This insulating plate closes the mouth of a trunking housing, holds five film-wrapped bars of 96 x 5.76 mm, at up to about 103 °C, at a pitch of 18, and ties them together against about 3 kN in a fault, while each may slide 1 mm lengthwise; 2,400 are needed a year. It rests on a foam gasket 3.4 thick, which it must back over the housing's webs and seams, to 71 above and below the middle, from 25 sideways outward below and 31 above. Between the seams it must also back the gasket over the walls of the housing's two hollow decks, which lie from 49 to 51.5 below the middle and from 50 to 52.5 above. Flanges stand 49 to each side, with claws that reach in to 44.5 and press toward the housing from 6.4 beyond its end; each bar also needs a seat for a rubber ring 5.5 long and 2 thick.

The plate needs strength, insulation and heat resistance in one piece, so it is compression moulded in SMC. With horns at all four corners, one mould serves both ends of the housing.

A 3 mm ledge goes under the claws, 3.4 + 3 = 6.4 mm from the housing. Inside the claws the plate rises to 9.5 mm, so that the bands above and below the slots can tie the bars. Each slot has 0.8 mm of play round its bar, then opens to a gland 2 mm wide and 6.5 deep with a floor for the ring.

Teeth 20 mm long reach between the bars inside the housing. Their slots widen toward the tips, which leads the blades in, and cored cells keep their walls thin. Two cheeks, 7 mm high, shield the roots of the outer blades. All walls have 1° of draft.

CAD program (CadQuery, mm):

```python
"""End spacer. A slotted plate with teeth between the bars. z = 0 is the gasket's face; the teeth point to -z."""

from math import radians, tan
import cadquery as cq

SIDES = (-1, 1)  # left, right; near end, far end; below, above
WIDTH = 132
RECESS = 17
WEB_OUT = WIDTH / 2 - RECESS
BAR_COUNT = 5
BAR_H = 95
BAR_T = 4.76  # half-hard stock strip, 3/16 inch
BAR_R = 0.5  # the strip's eased edges spare the film
BLADE_PITCH = 18
BLADE_X = (BAR_COUNT - 1) * BLADE_PITCH / 2 + BAR_T / 2  # outer faces of the outer blades
WRAP_T = 0.5  # two layers of polyester film with their adhesive
WRAP_H = BAR_H + 2 * WRAP_T
WRAP_W = BAR_T + 2 * WRAP_T
SLIT = 2
LEFT_STRAP_T, RIGHT_STRAP_T = 20, 14  # the housing's thick edges at its lower left and upper right seams
LEFT_RAIL_X = WEB_OUT - LEFT_STRAP_T - SLIT
RIGHT_RAIL_X = WEB_OUT - RIGHT_STRAP_T - SLIT
CLAW_X = WEB_OUT - 4.5  # reaches over the end spacer's ledge
SLOT_PLAY = 0.8  # all round each wrapped bar
SPACER_PLAY = 0.5  # to each flange
SPACER_W = 2 * (WEB_OUT - SPACER_PLAY)
SPACER_H = 109
SPACER_T = 9.5
SPACER_R = 3
HORN_H, HORN_R = 143, 1  # they cover the seams' ends; four, so that one mould serves both mouths
HORN_X = (LEFT_RAIL_X - SLIT, RIGHT_RAIL_X - SLIT)  # below, above
PIP_D, PIP_H, PIP_R = 4.5, 2.5, 1.5
PIP_PITCH = (3 * BLADE_PITCH, 102)
LEDGE_T = 3
TEETH_W = (BAR_COUNT - 1) * BLADE_PITCH
TEETH_H = 91
TEETH_L = 20
CELL_W, CELL_H, CELL_PITCH, CELL_ROWS = 4.5, 25.5, 29, 3  # cored cells of the teeth
GLAND, GLAND_L = 2, 6.5  # room for a slot seal all round each bar, sunk into the spacer's face
CHEEK_X = BLADE_X + WRAP_T + GLAND + 0.3  # the cheeks shield the roots of the outer blades
CHEEK_T, CHEEK_L = 2.5, 7
DRAFT = 1


def level(z):
    """A workplane at a height, facing up."""
    return cq.Workplane("XY", origin=(0, 0, z))


def level_down(z):
    """A workplane at a height, facing the teeth's tips."""
    return cq.Workplane(cq.Plane(origin=(0, 0, z), xDir=(1, 0, 0), normal=(0, 0, -1)))


def round_wraps(room):
    """The wrapped bars' sections with so much room all round."""
    return (
        cq.Sketch()
        .rarray(BLADE_PITCH, 1, BAR_COUNT, 1)
        .rect(WRAP_W + 2 * room, WRAP_H + 2 * room)
        .reset()
        .vertices()
        .fillet(BAR_R + WRAP_T + room)
    )


def spacer_slots():
    """The room for the wrapped bars, up to the glands. It widens toward the teeth's tips, which leads the blades in."""
    deep = TEETH_L + SPACER_T - GLAND_L
    section = round_wraps(SLOT_PLAY + deep * tan(radians(DRAFT)))
    return level(-TEETH_L).placeSketch(section).extrude(deep, taper=DRAFT)


def horned_plate(wide):
    """The outline of spacer and gasket: it covers webs and decks, and leaves the decks' hollows open."""
    plate = cq.Sketch().rect(wide, HORN_H)
    for up, x in zip(SIDES, HORN_X):
        plate = plate.push([(0, up * (SPACER_H + HORN_H) / 4)]).rect(2 * x, (HORN_H - SPACER_H) / 2, mode="s")
    return plate.reset().vertices().fillet(HORN_R)


spacer = level(0).placeSketch(horned_plate(SPACER_W)).extrude(LEDGE_T, taper=DRAFT)
claw_plate = cq.Sketch().rect(2 * (CLAW_X - SPACER_PLAY), SPACER_H - 1).vertices().fillet(SPACER_R)
spacer = spacer.union(level(LEDGE_T).placeSketch(claw_plate).extrude(SPACER_T - LEDGE_T, taper=DRAFT))

# Cheeks
cheeks = (
    cq.Sketch()
    .rect(2 * (CHEEK_X + CHEEK_T), BAR_H)
    .vertices()
    .fillet(SPACER_R)
    .reset()
    .rect(2 * CHEEK_X, SPACER_H, mode="s")
)
spacer = spacer.union(level(SPACER_T).placeSketch(cheeks).extrude(CHEEK_L, taper=DRAFT))

# Pips on the bands
pips = (
    level(SPACER_T)
    .rarray(*PIP_PITCH, 2, 2)
    .circle(PIP_D / 2)
    .extrude(PIP_H, taper=DRAFT)
    .faces(">Z")
    .edges()
    .fillet(PIP_R)
)
spacer = spacer.union(pips)

# Teeth
spacer = spacer.union(level_down(0).rect(TEETH_W, TEETH_H).extrude(TEETH_L, taper=DRAFT))
cells = (
    cq.Sketch()
    .rarray(BLADE_PITCH, CELL_PITCH, BAR_COUNT - 1, CELL_ROWS)
    .rect(CELL_W, CELL_H)
    .reset()
    .vertices()
    .fillet(SPACER_R / 2)
)
spacer = spacer.cut(level(-TEETH_L).placeSketch(cells).extrude(TEETH_L, taper=DRAFT))
spacer = spacer.cut(spacer_slots())

# Glands of the slot seals
glands = round_wraps(GLAND + GLAND_L * tan(radians(DRAFT)))
spacer = spacer.cut(level_down(SPACER_T).placeSketch(glands).extrude(GLAND_L, taper=DRAFT))

result = spacer
```
